- Clear, leak-free vessel for DNA gel runs; 3,000 a year.
- Datum: centre at bench level, x lengthwise, z up; mm.
- Gel tray: 120 long, 124 wide, underside to fill level 13. Lips reach y ±66.5, their undersides 19.5 above the tray's.
- Liquid with tray in: 450–600 mL.
- Two electrode holders, axes (120.5, 55.5) and, turned half round, (−120.5, −55.5). Head Ø18 with a Ø19.2 band at z 44–46, underside z 27, spigot Ø9.95 × 5 below. A 5 wide arm leads inward to a bar across the tank: underside z 7, inner face x ±98.5, free end y ∓58. An 8 wide barb points outward, 10.9 from the axis, ledge z 49; it takes 8 N upward.
- Lid rests at z 51. Its Ø10 holes at (120.5, 34.5) and (−120.5, −29) are for thumb rests; its Ø4.2 pegs, 12 long, hang at (120.5, 26.4) and (−120.5, −37.1).
- Four stick-on feet, Ø12 × 4.

The tray needs shallow liquid and the bars need depth, so I put a platform at z 29 between two wells with floors at 6.5. Filled to 42, that holds about 510 mL.

Seams would be the first thing to leak, so the tank is one injection moulding in clear polycarbonate, which also stands knocks. Walls are 3 mm with 1.5° of draft.

Each holder gets a Ø20 cup on an end flange, open to its well through a channel. The cup floods, so it needs no seal. A seat below takes the spigot, and a 9 × 2.5 mm window takes the barb. The window's sill is at 47, level with the lowered side walls, so it does not lower the tank's overflow level. Two side cores form the windows.

Lugs stop the tray's corners and keep each bar's free end by the wall. Thumb posts 9.5 mm high are cored from below. The engraved fill line runs out downward, so it leaves the mould without a slide.

The part in CadQuery (millimetres):

```python
"""Tank."""

from math import radians, sqrt, tan
import cadquery as cq

WALL, DRAFT, CORE_DRAFT, CHAMFER = 3, 1.5, 0.5, 0.5
SLOPE, CORE_SLOPE = tan(radians(DRAFT)), tan(radians(CORE_DRAFT))
TANK_L, TANK_W, BASE_Z, RIM_Z = 214, 132, 3.5, 51
OUTER_R, INNER_R, CORNER_R = 4.5, 1.5, 6
PLATFORM_L, PLATFORM_Z = 130, 29
DIP_L, DIP_DEPTH = 176, 4
FLANGE_L, FLANGE_W, FLANGE_R = 263, 124, 13.5
POLE_X, POLE_Y = 120.5, 55.5
CUP_D, CUP_WALL, CUP_Z, CHANNEL_W = 20, 2.5, 27, 7
SEAT_D, SEAT_DEPTH, SEAT_WALL = 10.2, 5.5, 2.1
POST_D, POST_H, POST_BORE = 9, 9.5, 4.5
POSTS = [(POLE_X, 34.5), (-POLE_X, -29)]  # unequal, so that the lid fits one way only
PEG_D = 4.2
PEG_OFFSET = 8.1
PEGS = [(x, y - PEG_OFFSET) for x, y in POSTS]
FILL_X, FILL_Z, FILL_L, FILL_W, FILL_DEPTH = 87, 42, 11, 0.6, 0.2
LUG_T, LUG_L, LUG_H, LUG_ROOT, LUG_DRAFT, LUG_Y = 2.5, 6.5, 4, 1, 5, 57
WINDOW_W, WINDOW_H, WINDOW_Z = 9, 2.5, RIM_Z - DIP_DEPTH  # takes the holder's catch; its sill is at the overflow level
FOOT_H = 4
FOOT_PITCH = (185, 106)
RECESS_D = 14.5
PLAY = 0.5
BARB_BACK_R = 8.1
BAR_X = -22
GEL = 120
POLES = [cq.Location((POLE_X, POLE_Y, 0)), cq.Location((-POLE_X, -POLE_Y, 0), (0, 0, 1), 180)]


def level(z):
    return cq.Workplane("XY", origin=(0, 0, z))


def rounded(length, width, radius):
    return cq.Sketch().rect(length, width).vertices().fillet(radius)


def at_poles(shape):
    """One copy of a shape about each terminal's axis."""
    return cq.Workplane(obj=cq.Compound.makeCompound([shape.moved(pole) for pole in POLES]))


def basin(inset, bottom_r, platform_r):
    """Two wells with the platform between them: the tank's outside, or its inside at an inset of one wall."""
    top, half = PLATFORM_Z - WALL + inset, PLATFORM_L / 2 - WALL + inset
    platform = (
        cq.Workplane("XZ")
        .polyline([
            (-half, top - PLATFORM_Z),
            (half, top - PLATFORM_Z),
            (half - PLATFORM_Z * SLOPE, top),
            (-half + PLATFORM_Z * SLOPE, top),
        ])
        .close()
        .extrude(TANK_W, both=True)
    )
    return (
        level(RIM_Z)
        .placeSketch(rounded(TANK_L - 2 * inset, TANK_W - 2 * inset, CORNER_R - inset))
        .extrude(BASE_Z + inset - RIM_Z, taper=DRAFT)
        .cut(platform)
        .edges("|Y").edges(">>Z[1]").fillet(platform_r)
        .edges("<Z").fillet(bottom_r)
    )


def rim_dip():
    """Lowers both side walls, where fingers take the tray."""
    return level(RIM_Z).rect(DIP_L, 2 * TANK_W).extrude(-DIP_DEPTH, taper=45)


def catch_window():
    """The side core that pierces a cup's outer wall, about its terminal's axis."""
    return (
        cq.Workplane("YZ", origin=(BARB_BACK_R, 0, WINDOW_Z + WINDOW_H / 2))
        .placeSketch(rounded(WINDOW_W, WINDOW_H, CHAMFER))
        .extrude(2 * CUP_D, taper=-CORE_DRAFT)
    )


def cup_outline(z, wall, inset):
    """A cup's circle with its channel towards the well, all drawn in by the inset."""
    r, h, end = CUP_D / 2 + wall - inset, CHANNEL_W / 2 + wall - inset, inset - CUP_D
    neck = -sqrt(r**2 - h**2)
    return (
        level(z)
        .moveTo(neck, h)
        .threePointArc((r, 0), (neck, -h))
        .lineTo(end, -h)
        .lineTo(end, h)
        .close()
        .val()
    )


def cup(wall):
    """A drafted cup and channel, about its terminal's axis."""
    floor = CUP_Z - wall
    return cq.Solid.makeLoft(
        [cup_outline(RIM_Z, wall, 0), cup_outline(floor, wall, (RIM_Z - floor) * SLOPE)], True
    )


outside, inside, dip, window = basin(0, OUTER_R, INNER_R), basin(WALL, INNER_R, WALL), rim_dip(), catch_window()

# End flanges, coved at the root, with their lobes
flange = (
    level(RIM_Z).rect(FLANGE_L, FLANGE_W).extrude(-WALL)
    .union(level(RIM_Z).rarray(2 * POLE_X, 2 * POLE_Y, 2, 2).circle(FLANGE_R).extrude(-WALL))
)
tank = (
    outside
    .union(level(RIM_Z).rect(FLANGE_L, 2 * POLE_Y).extrude(-WALL))
    .edges("|Y").edges(">>Z[-2]")
    .filter(lambda e: abs(e.Center().x) < TANK_L / 2 + 1)
    .fillet(INNER_R)
    .union(flange)
)

# Terminal cups, each open to its well through a channel
tank = tank.union(at_poles(cup(CUP_WALL))).cut(at_poles(cup(0)))

# Seats for the holders' spigots
seat = level(CUP_Z).circle(SEAT_D / 2 + SEAT_WALL).extrude(-SEAT_DEPTH - SEAT_WALL, taper=DRAFT)
spigot = (
    cq.Workplane("XZ")
    .polyline([
        (0, CUP_Z),
        (SEAT_D / 2 + CHAMFER, CUP_Z),
        (SEAT_D / 2, CUP_Z - CHAMFER),
        (SEAT_D / 2, CUP_Z - SEAT_DEPTH),
        (0, CUP_Z - SEAT_DEPTH),
    ])
    .close()
    .revolve(360, (0, 0, 0), (0, 1, 0))
)
tank = tank.union(at_poles(seat.val())).cut(at_poles(spigot.val()))
tank = tank.cut(inside).cut(dip).cut(at_poles(window.val()))

# A lug keeps each bar's free end by the wall
lug_x = POLE_X + BAR_X - PLAY - LUG_T / 2
tank = tank.union(
    level(BASE_Z + WALL - LUG_ROOT)
    .pushPoints([(lug_x, -LUG_Y), (-lug_x, LUG_Y)])
    .rect(LUG_T, LUG_L)
    .extrude(LUG_ROOT + LUG_H, taper=LUG_DRAFT)
)

# Four lugs stop the tray's corners
tank = tank.union(
    level(PLATFORM_Z - LUG_ROOT)
    .rarray(GEL + 2 * PLAY + LUG_T, GEL, 2, 2)
    .rect(LUG_T, LUG_L)
    .extrude(LUG_ROOT + LUG_H, taper=LUG_DRAFT)
)

# Thumb posts, cored from below
tank = (
    tank.union(level(RIM_Z).pushPoints(POSTS).circle(POST_D / 2).extrude(POST_H, taper=DRAFT))
    .edges(">Z").fillet(0.8)
    .cut(level(RIM_Z - WALL).pushPoints(POSTS).circle(POST_BORE / 2).extrude(POST_H, taper=DRAFT))
    .cut(level(RIM_Z).pushPoints(PEGS).circle(PEG_D / 2 + PLAY).extrude(-WALL))
)

# Recesses for the feet
tank = tank.cut(level(0).rarray(*FOOT_PITCH, 2, 2).circle(RECESS_D / 2).extrude(FOOT_H))

# Engraved fill line; its lower flank runs out into the wall, so that it draws
face, run = (RIM_Z - FILL_Z) * SLOPE - TANK_W / 2, FILL_DEPTH / (SLOPE - CORE_SLOPE)
tank = tank.cut(
    cq.Workplane("YZ", origin=(FILL_X, 0, 0))
    .polyline([
        (face - FILL_DEPTH, FILL_Z + 2 * FILL_W),
        (face + run * SLOPE, FILL_Z - run),
        (face + FILL_DEPTH, FILL_Z),
    ])
    .close()
    .extrude(FILL_L / 2, both=True)
)

result = tank
```
